The rear end of a wound stator needs a part that guides the coils over the iron and also carries the board that connects them. Heights are from the iron's end face, radii from the axis.

- Poles: eight, 11 mm wide, from 37 to 48.5 mm radius. Slot liners of 0.25 mm film stand out 1.8 mm between them and need holding.
- Coils: eight rows and six layers at 1.18 mm pitch, wire 1.14 mm thick.
- Each coil's two ends rise 46.5 mm out along the pole's centre line, 6.3 mm to one side of it and 12.2 mm to the other. They must stay there until soldered.
- Board: 1 mm thick, 100 mm across flats, with eight 2.2 mm holes at 51.3 mm radius, midway between poles, and a 1.5 mm hole over each of the sixteen coil ends. It must clear the coils and be held for good.
- Winding at up to 130 C; 10,000 motors a year.

Sixteen wire ends have to meet sixteen holes at once, so this part holds them. Ribs on the outer wall form a channel for each end. It is 1.06 mm wide at its foot and pinches the 1.14 mm wire over the lowest 3.8 mm. Draft opens it to 1.24 mm at the top, where the wire has 0.1 mm of play under its 1.5 mm hole.

Eight posts stand in the corners of the octagonal wall. The board rests on them at 10.6 mm, half a millimetre above the coils. A 2 mm peg on each post passes through the board and is hot-staked to a head 3.2 mm across, so no screws are needed.

Below that, eight saddles with 3 mm crowns carry the wire over the poles. Tongues reach 3 mm into the slots, locate the part and hold the liners at the yoke and shoes.

Glass-filled PA6 can be both moulded and staked, and it stays stiff when hot. Walls, ribs and posts all rise the same way, with 0.6 degrees of draft, so the tool opens along the axis.

CAD program (FreeCAD, mm):

```python
"""Terminal insulator. The rear insulator, with its pegs staked over the board. Origin: on the stack's end face."""

import math
import FreeCAD as App
import Part
from FreeCAD import Vector

BORE_D = 64
POLES = 8
POLE_TEETH = 6
POLE_TOOTH_PITCH = 7  # degrees, against the rotor's 7.2: less detent torque
POLE_W = 11
NECK_AT = 37  # a pole's neck runs from here to the yoke
YOKE_AT = 48.5
SHOE_T = 3  # at the shoe's tips
SLOT_R = 1
TOOTH_W = 1.5  # at the air gap, 3/8 of the pitch
EDGE_BREAK = 0.3
LINER_T = 0.25
SLEEVE_T = 1.1  # the insulators' sleeves reach into each slot, inside its liner
SLEEVE_L = 5
SLEEVE_DRAFT = 0.5
SLEEVE_LEG = (1.5, 4)  # from and to, along the back of each shoe
SLEEVE_YOKE = 9  # along the yoke they start this far from a pole's middle
SLEEVE_PLAY = 0.05
WIRE_OD = 1.14  # over its enamel
WIRE_PITCH = 1.18
COIL_ROWS = 8
COIL_LAYERS = 6  # leaves the needle 5.5 between two coils
BRIDGE_T = 3  # the insulator's saddle over a pole's end
WALL_LIFT = 2  # the insulator's walls stand on the saddles' pads, over the liners' ends
PAD_TAPER = 8  # degrees; leads a pad in between two liners
INSULATOR_H = 10.6
INSULATOR_DRAFT = 0.6
OUTER_WALL_T = 2
SHOE_WALL_T = 1.5
SHOE_WALL_W = 24
SHOE_FOOT = (3.5, 20)  # under that wall; it carries the sleeves' ends
CHANNEL_W = WIRE_OD - 0.08  # between two ribs, which pinch a coil's end
CHANNEL_DEEP = 1.1
CHANNEL_RIB = 1.2
POST_AT = 51.3
POST_D = 3.4
PEG_D = 2
STAKE_D = 3.2  # a peg's head, hot-staked over the board
STAKE_H = 1.2
BOARD_T = 1


def turned(point, angle):
    """A point of the cross-section, turned about the axis."""
    c, s = math.cos(math.radians(angle)), math.sin(math.radians(angle))
    return (point[0] * c - point[1] * s, point[0] * s + point[1] * c, *point[2:])


def polar(radius, angle):
    return turned((radius, 0), angle)


def all_round(points, count):
    return [turned(p, k * 360 / count) for k in range(count) for p in points]


def at_poles(shapes):
    """Copies of the shapes at every pole."""
    return [s.rotated(Vector(0, 0, 0), Vector(0, 0, 1), k * 360 / POLES) for k in range(POLES) for s in shapes]


POSTS = all_round([polar(POST_AT, 180 / POLES)], POLES)


def rounded_path(corners, closed=False):
    """Straights and arcs through corners (x, y, z, radius)."""
    points = [Vector(*c[:3]) for c in corners]
    bends = []
    for k in range(len(points)) if closed else range(1, len(points) - 1):
        at, radius = points[k], corners[k][3]
        back, on = (points[k - 1] - at).normalize(), (points[(k + 1) % len(points)] - at).normalize()
        half = back.getAngle(on) / 2
        leg, rise = radius / math.tan(half), radius / math.sin(half) - radius
        bends.append((at + back * leg, at + (back + on).normalize() * rise, at + on * leg))
    edges, last = [], bends[-1][2] if closed else points[0]
    for start, middle, end in bends:
        if start.distanceToPoint(last) > 1e-6:
            edges.append(Part.LineSegment(last, start).toShape())
        if start.distanceToPoint(end) > 1e-6:
            edges.append(Part.Arc(start, middle, end).toShape())
        last = end
    if not closed:
        edges.append(Part.LineSegment(last, points[-1]).toShape())
    return Part.Wire(edges)


def outline(corners, z):
    """A closed wire at that height from corners (x, y, radius)."""
    return rounded_path([(x, y, z, r) for x, y, r in corners], closed=True)


def octagon(half_width, radius=0):
    """Corners (x, y, radius)."""
    return all_round([(half_width, half_width * math.tan(math.pi / POLES), radius)], POLES)


def rectangle(x_from, x_to, width, y=0):
    """Corners (x, y, radius)."""
    low, high = y - width / 2, y + width / 2
    return [(x_from, low, 0), (x_to, low, 0), (x_to, high, 0), (x_from, high, 0)]


def narrowed(corners, inset):
    """Counterclockwise corners (x, y, radius), with every side moved in; a negative inset moves them out."""
    result = []
    for k, (x, y, radius) in enumerate(corners):
        before, after = corners[k - 1], corners[(k + 1) % len(corners)]
        a = Vector(x - before[0], y - before[1], 0).normalize()
        b = Vector(after[0] - x, after[1] - y, 0).normalize()
        move = inset / (1 + a.dot(b))
        if radius:
            radius += -inset if a.cross(b).z > 0 else inset
        result.append((x - (a.y + b.y) * move, y + (a.x + b.x) * move, radius))
    return result


def drafted_prism(corners, z, height, angle):
    """A prism that narrows from z on; a negative height goes down."""
    inset = abs(height) * math.tan(math.radians(angle))
    return Part.makeLoft([outline(corners, z), outline(narrowed(corners, inset), z + height)], True, True)


def drafted(d, depth, angle):
    """What a diameter becomes over that depth; a negative depth narrows it."""
    return d + 2 * depth * math.tan(math.radians(angle))


SHOE_ANGLE = (POLE_TEETH - 1) / 2 * POLE_TOOTH_PITCH + math.degrees(TOOTH_W / BORE_D)


def across_slot(points):
    """Points beside the pole on +x, then their mirror images beside the next pole."""
    return [*points, *(turned((p[0], -p[1], *p[2:]), 360 / POLES) for p in reversed(points))]


SLEEVE_FROM = LINER_T + SLEEVE_PLAY  # from the iron
SLEEVE_TO = SLEEVE_FROM + SLEEVE_T
WALL_AT = YOKE_AT - SLEEVE_TO  # the insulator's walls flank the winding
SHOE_WALL_AT = WALL_AT - COIL_ROWS * WIRE_PITCH
BRIDGE_W = POLE_W + 2 * LINER_T  # the wire lies on the liners, and gives its heat to the pole's flanks
SADDLE_W = POLE_W - 2 * SLEEVE_PLAY


def sleeve_lines(inset):
    """Three lines at that distance from a slot's wall: along one shoe, round the yoke's corner, and along the other shoe."""
    tip = Vector(*polar(BORE_D / 2 + SHOE_T, SHOE_ANGLE), 0)
    neck = Vector(NECK_AT, POLE_W / 2, 0)
    back = (tip - neck).normalize()
    near, far = (neck + back * leg + Vector(back.y, -back.x, 0) * inset for leg in SLEEVE_LEG)
    yoke = YOKE_AT - inset
    line = across_slot([(far.x, far.y, 0), (near.x, near.y, 0), (yoke, SLEEVE_YOKE, 0)])
    corner = (yoke, yoke * math.tan(math.pi / POLES), 2 * SLOT_R - inset)
    return line[:2], [line[2], corner, line[3]], line[4:]


def insulator_sleeve():
    """Three tongues hold one liner to the yoke and the shoes, and leave the poles' flanks to the wire. A chamfer leads each into the liner."""
    tongues = []
    for outside, inside in zip(sleeve_lines(SLEEVE_FROM), sleeve_lines(SLEEVE_TO)):
        rim = rounded_path([(x, y, WALL_LIFT - SLEEVE_L, r) for x, y, r in outside])
        tongue = drafted_prism([*outside, *reversed(inside)], WALL_LIFT, -SLEEVE_L, SLEEVE_DRAFT)
        lead = [e for e in tongue.Edges if rim.distToShape(Part.Vertex(e.CenterOfMass))[0] < SLEEVE_T / 4]
        tongues.append(tongue.makeChamfer(EDGE_BREAK, lead))
    return tongues


WALL_H = INSULATOR_H - WALL_LIFT


def make_end_insulator():
    """Origin: on the stack's end face. Eight saddles stand on the poles, between the liners' ends, and carry the outer wall and the inner ones. Eight sleeves locate it."""
    wall = drafted_prism(octagon(WALL_AT + OUTER_WALL_T, 3), WALL_LIFT, WALL_H, INSULATOR_DRAFT)
    wall = wall.cut(drafted_prism(octagon(WALL_AT, 2 * SLOT_R - SLEEVE_TO), WALL_LIFT, WALL_H, -INSULATOR_DRAFT))
    shoe_wall = drafted_prism(rectangle(SHOE_WALL_AT - SHOE_WALL_T, SHOE_WALL_AT, SHOE_WALL_W), WALL_LIFT, WALL_H, INSULATOR_DRAFT)
    foot_l, foot_w = SHOE_FOOT
    foot = Part.makeBox(foot_l, foot_w, SHOE_WALL_T, Vector(SHOE_WALL_AT - 0.5 - foot_l, -foot_w / 2, WALL_LIFT))
    pad = drafted_prism(rectangle(SHOE_WALL_AT - SHOE_WALL_T, WALL_AT + OUTER_WALL_T, SADDLE_W), WALL_LIFT, -WALL_LIFT, PAD_TAPER)
    crown = BRIDGE_T - WALL_LIFT
    x = SHOE_WALL_AT - 0.5
    saddle = rounded_path([
        (x, -SADDLE_W / 2, WALL_LIFT, 0),
        (x, SADDLE_W / 2, WALL_LIFT, 0),
        (x, SADDLE_W / 2, BRIDGE_T, crown),
        (x, -SADDLE_W / 2, BRIDGE_T, crown),
    ], closed=True)
    saddle = Part.Face(saddle).extrude(Vector(WALL_AT - SHOE_WALL_AT + 1, 0, 0))
    return wall.multiFuse(at_poles([shoe_wall, foot, pad, saddle, *insulator_sleeve()])).removeSplitter()


# a coil's first and last turn, beside the middle of the pole on +x
COIL_START = BRIDGE_W / 2 + 0.5 * WIRE_PITCH
COIL_END = -(BRIDGE_W / 2 + (COIL_LAYERS - 0.5) * WIRE_PITCH)


def terminal_frame():
    """The end insulator, with eight posts for the board and a channel for each coil end. The winder draws the wire into it, and it holds the end under its hole in the board."""
    rib_from = WALL_AT - CHANNEL_DEEP
    rib_to = WALL_AT + OUTER_WALL_T / 2
    ribs = []
    for y in (COIL_START, COIL_END):
        for side in (-1, 1):
            rib = rectangle(rib_from, rib_to, CHANNEL_RIB, -y + side * (CHANNEL_W + CHANNEL_RIB) / 2)
            ribs.append(drafted_prism(rib, WALL_LIFT, WALL_H, INSULATOR_DRAFT))
    posts = []
    for x, y in POSTS:
        base = Vector(x, y, WALL_LIFT)
        posts.append(Part.makeCone(POST_D / 2, drafted(POST_D, -WALL_H, INSULATOR_DRAFT) / 2, WALL_H, base))
        posts.append(Part.makeCylinder(PEG_D / 2, WALL_H + BOARD_T, base))
    return make_end_insulator().multiFuse(at_poles(ribs) + posts).removeSplitter()


PEG_TOPS = [Vector(x, y, INSULATOR_H + BOARD_T) for x, y in POSTS]

stake = Part.makeCylinder(STAKE_D / 2, STAKE_H)
stake = stake.makeFillet(STAKE_H / 4, [e for e in stake.Edges if e.CenterOfMass.z > 0.9 * STAKE_H])

result = terminal_frame().multiFuse([stake.translated(top) for top in PEG_TOPS]).removeSplitter()
Part.show(result)
```
